Hold a small camera behind the dome of an underwater hull, so that it comes out with the bow flange. Two a year.

Datum: the hull's axis on the flange's inner end face, x to port, y up, z forward.
- Flange: tapped M3 holes at (±33.3, 19.3), 6 deep. Its spigot is hollow, 83 in diameter, with a boss 8 across round each hole; from z = 20 on, the bore is 68. The hull's bore is at least 88.5.
- Camera: a board 34 square, holes on 28 x 28 for 2.2 mm tapping screws. The lens ends 22 in front of the board's back. A plug 8 high stands on that back and has to be reached by two fingers from behind.
- Dome: its centre is at z = 39, and the lens should end close to it.
- The equipment tray has a tongue 12 wide and 3 thick, centred at (26, 0.5), to set the camera upright. Its tip stands 2 mm inside the hull's mouth, and it must engage before the flange's spigot enters the hull.

The camera weighs 14 g. It stays dry.

The load is only 14 g, so position decides the shape. A disc 87 in diameter screws onto the flange's end face, where it bears on 2 mm of the rim and on the two bosses, and four posts reach forward into the hollow spigot. It is printed in ASA lying on its back, posts up.

The posts are 18 high. The lens then ends at z = 40, 1 mm from the dome's centre, where a dome bends the picture least. They taper from 8 to 5.5 and have 1.8 pilots for the tapping screws.

A window 18 wide and 56 high, between the posts, lets two fingers reach the plug.

The tongue's slot has 0.8 of play and a 1.5 chamfer at its entry. The disc leads the spigot by its own thickness. At 3 mm it meets the tongue 1 mm before the spigot reaches the hull; under 2 mm it would meet it too late.

The part in build123d (millimetres):

```python
"""Camera mount. Screwed to the bow flange, so that the camera comes off with the dome. Its slot takes the tray's tongue.
z = 0 is the disc's back, 3 behind the flange's end face; x points to port, y up and z forward."""

import math
from build123d import *

M3_CLEAR = 3.4
PITCH = 20
TRAY_T = 3
TRAY_Z = -1
TRAY_HOLE_R = 38.5
TRAY_HOLE_ANGLES = (30, 150)
TONGUE_X = 26
TONGUE_W = 12
TONGUE_PLAY = 0.8
SMALL_PILOT_D = 1.8
CAMERA_HOLES = 28
CAMERA_DISC_D = 87
CAMERA_DISC_T = 3
CAMERA_POST = 18
CAMERA_WINDOW = (18, 56)
UP = (Align.CENTER, Align.CENTER, Align.MIN)
DOWN = (Align.CENTER, Align.CENTER, Align.MAX)


def polar(r, degrees):
    return r * math.cos(math.radians(degrees)), r * math.sin(math.radians(degrees))


def square(x, y, across=PITCH, along=PITCH):
    """Four holes round a centre."""
    return [(x + i * across / 2, y + k * along / 2) for i in (-1, 1) for k in (-1, 1)]


TRAY_HOLES = [polar(TRAY_HOLE_R, a) for a in TRAY_HOLE_ANGLES]

with BuildPart() as mount:
    with BuildSketch():
        Circle(CAMERA_DISC_D / 2)
        with Locations((TONGUE_X, TRAY_Z + TRAY_T / 2)):
            Rectangle(TONGUE_W + TONGUE_PLAY, TRAY_T + TONGUE_PLAY, mode=Mode.SUBTRACT)
    extrude(amount=CAMERA_DISC_T)
    chamfer(mount.edges().group_by(Axis.Z)[0].filter_by(GeomType.LINE), 1.5)
    with Locations(*[(x, y, CAMERA_DISC_T) for x, y in square(0, 0, CAMERA_HOLES, CAMERA_HOLES)]):
        Cone(4, 2.75, CAMERA_POST, align=UP)
        with Locations((0, 0, CAMERA_POST)):
            Cylinder(SMALL_PILOT_D / 2, 7, align=DOWN, mode=Mode.SUBTRACT)
    with Locations(*TRAY_HOLES):
        Hole(M3_CLEAR / 2)
    with BuildSketch():
        SlotOverall(CAMERA_WINDOW[1], CAMERA_WINDOW[0], rotation=90)
    extrude(amount=CAMERA_DISC_T, mode=Mode.SUBTRACT)

result = mount.part
```
